The wing of a research drone has skins of 0.5 mm polycarbonate that would buckle between the ribs. This member runs spanwise for 414 mm and holds the upper and lower skin to their shape. Its neighbours of the same kind lie 14 mm ahead and 22 mm behind; the front one stops 60 mm short of the outboard end, and from there the next support ahead is a spar, 35 mm away. Measured from the chord plane, the skins' inner faces are 13.9 mm above and 4.8 mm below at the inboard end, and 13.8 and 4.8 mm at the outboard end. It crosses two 3 mm plywood ribs, centred 49 and 199 mm from the inboard end; each rib may be cut only in its upper half. Level flight compresses the upper skin by up to 0.09%, and by half of that over the last 60 mm. Ten pieces a year, and mass counts.

A full-depth web supports both skins at once and can't tip over once it is bonded to them. With the farther neighbour 22 mm away, the skin buckles at about 3.6 x (0.5/22)² = 0.19% strain, twice what level flight asks. Beside the spar, 35 mm still gives 0.07%, against 0.045%.

I laser-cut it from 1.5 mm plywood, which bonds well and needs no tool. It is 18.5 mm deep inboard and 18.4 outboard, which leaves 0.1 mm for epoxy at each skin.

Two notches, 3.3 mm wide, run from the lower edge to mid-depth, so that the stringer drops into the ribs from above and neither piece is cut through.

The middle of the web does little, so nine round-ended windows, 10 mm high, take it out. They leave about 4 mm along each skin and 8 mm between windows in a bay.

The model, in CadQuery:

```python
"""Centre stringer E."""

import math
import cadquery as cq

BOTTOM, TOP = -1, 1
BOND = 0.1  # epoxy line
PLY = 3
SKIN, SOLE = 0.5, 0.5
HINGE_X = 907
HINGE_Z = -2.2
HINGE_TILT = 2.5
CREST, TOP_DEPTH, BOTTOM_DEPTH = 790, 15.5, 6.5
RIBS = (440, 590)
STRINGER_X, START, END = 834, 391, 805
STRINGER, STRINGER_CHORD, LAP_PLAY = 1.5, 4, 0.3


def steps(a, b, count):
    return [a + (b - a) * k / count for k in range(count + 1)]


def inner_height(span, face, x):
    """How far the inside of a skin stands from the chord plane."""
    if face == TOP:
        tail = 985 + (967 - 985) * span / 820
        edge = HINGE_Z + SOLE + (tail - HINGE_X) * math.tan(math.radians(HINGE_TILT))
        return TOP_DEPTH - SKIN - (TOP_DEPTH - edge) * ((x - CREST) / (tail - CREST)) ** 1.8
    drop = (math.hypot((x - CREST) / (HINGE_X - CREST), 0.2) - 0.2) / (math.hypot(1, 0.2) - 0.2)
    return BOTTOM_DEPTH - SKIN - (BOTTOM_DEPTH + HINGE_Z) * drop


def stringer_edge(span, face):
    # both skins close in towards the tail, so the rear side of the stringer sets its height
    return face * (inner_height(span, face, STRINGER_X + STRINGER / 2) - BOND)


def stringer_middle(span):
    return (stringer_edge(span, BOTTOM) + stringer_edge(span, TOP)) / 2


def make_stringer():
    """Half-lapped into the ribs and bonded to both skins."""
    high = [(s - START, stringer_edge(s, TOP)) for s in steps(START, END, 12)]
    low = stringer_edge(START, BOTTOM)
    body = (
        cq.Workplane("YZ")
        .moveTo(*high[0])
        .spline(high[1:], includeCurrent=True)
        .lineTo(END - START, low)
        .lineTo(0, low)
        .close()
        .extrude(STRINGER / 2, both=True)
    )

    cutouts = cq.Workplane("YZ", origin=(-STRINGER, 0, 0))
    for span in RIBS:
        cutouts = cutouts.pushPoints([(span - START, stringer_middle(span) - 10 + BOND)]).rect(PLY + LAP_PLAY, 20)

    stays = [START, *RIBS, END]
    for near, far in zip(stays, stays[1:]):
        count = round((far - near - 10) / 44)
        for span in steps(near + 5, far - 5, 2 * count)[1::2]:
            depth = stringer_edge(span, TOP) - stringer_edge(span, BOTTOM)
            cutouts = cutouts.pushPoints([(span - START, stringer_middle(span))]).slot2D(
                (far - near - 10) / count - 8, math.floor(depth - 2 * STRINGER_CHORD)
            )

    return body.cut(cutouts.extrude(2 * STRINGER))


result = make_stringer()
```
